This beam closes the front of a welded implement frame and takes the tractor's lower links. From its middle, the two side rails (100 x 100 mm) meet it in corners at x = ±840, mast posts of 80 x 80 mm stand on it at ±360, and 15 mm hitch plates are welded on at ±405 and ±485. Two equipment towers bolt down on top with M10 screws put in from below, with 20 mm washers, at ±515 and ±725. A 10 mm pin under each tower enters at ±620 and only guides. A jolt puts 13.2 kN upward and 18.5 kN rearward on each pair of hitch plates. Rain gets into the posts and must find a way out. Twenty a year.

The jolt decides the section. If the side rails took it all, the lever from the pair's middle is 840 - 445 = 395 mm, so the moments are 5.2 and 7.3 kN·m. A 100 x 100 x 4 box has a modulus of about 45 cm³, which gives 116 + 162 = 278 MPa, and some 285 at the drain holes; S355 bears that. It also matches the rails, so the corners are plain 45° mitres, 1,780 mm over the points.

It is sawn, and the tower holes are drilled once the frame is welded, because welding would pull them out of place. The top wall has 12 mm holes for bolts and guide pins. Under each bolt the bottom wall has a 24 mm hole, which passes the 20 mm washer. The nearest is 10 mm clear of the hitch plate. Two 8 mm holes at ±360 drain the posts into the beam, and the water leaves through the access holes. Powder coat follows.

The model, in OpenSCAD:

```openscad
// Front beam. It lies along Z about its middle, with Y up and X forward; the brief's x is Z here.

$fn = 96;
eps = 0.1;

SIDES = [1, -1];
BEAM = 100;
WALL = 4;
FRAME_HALF = 890;
BOLT_HOLE = 12;
ACCESS_HOLE = 24;
FRONT_PILOT_HOLE = BOLT_HOLE;  // the pin only guides here; the tower holes are drilled in the welded frame, through one jig a tower
MAST = 80;
MAST_HALF = 400;
MAST_DRAIN = 8;  // the mast posts drain into the beam, and out through the access holes
TOWER_X = 620;
TOWER_BOLT_X = 105;

TOWER_XS = [for (s = SIDES) s * TOWER_X];
TOWER_BOLTS = [for (x = TOWER_XS, s = SIDES) x + s * TOWER_BOLT_X];
END_BEAM_LENGTH = 2 * FRAME_HALF - BEAM;
HEAD_LENGTH = 2 * MAST_HALF - MAST;
mitre = 45;
drain_x = HEAD_LENGTH / 2;

module rounded_square(w, h, r) {
    offset(r = r) square([w - 2 * r, h - 2 * r], center = true);
}

// Cold-formed box section along Z about its middle, mitred at both ends, with its long side at +X.
module box_section(w, h, wall, length, mitre) {
    reach = w * tan(mitre);
    intersection() {
        linear_extrude(length + 2 * w, center = true)
            difference() {
                rounded_square(w, h, 2 * wall);
                rounded_square(w - 2 * wall, h - 2 * wall, wall);
            }
        rotate([90, 0, 0])
            linear_extrude(2 * h, center = true)
                polygon([
                    [-w, -length / 2 + reach],
                    [w, -length / 2 - reach],
                    [w, length / 2 + reach],
                    [-w, length / 2 - reach]
                ]);
    }
}

// Round holes through the top (side = 1) or bottom (side = -1) wall, at each place along the beam.
module holes(places, side, d) {
    for (z = places)
        translate([0, side * (BEAM - WALL) / 2, z])
            rotate([90, 0, 0])
                cylinder(d = d, h = WALL + 2 * eps, center = true);
}

difference() {
    box_section(BEAM, BEAM, WALL, END_BEAM_LENGTH, mitre);
    holes(TOWER_BOLTS, 1, BOLT_HOLE);
    holes(TOWER_XS, 1, FRONT_PILOT_HOLE);
    holes(TOWER_BOLTS, -1, ACCESS_HOLE);
    holes([for (s = SIDES) s * drain_x], 1, MAST_DRAIN);
}
```
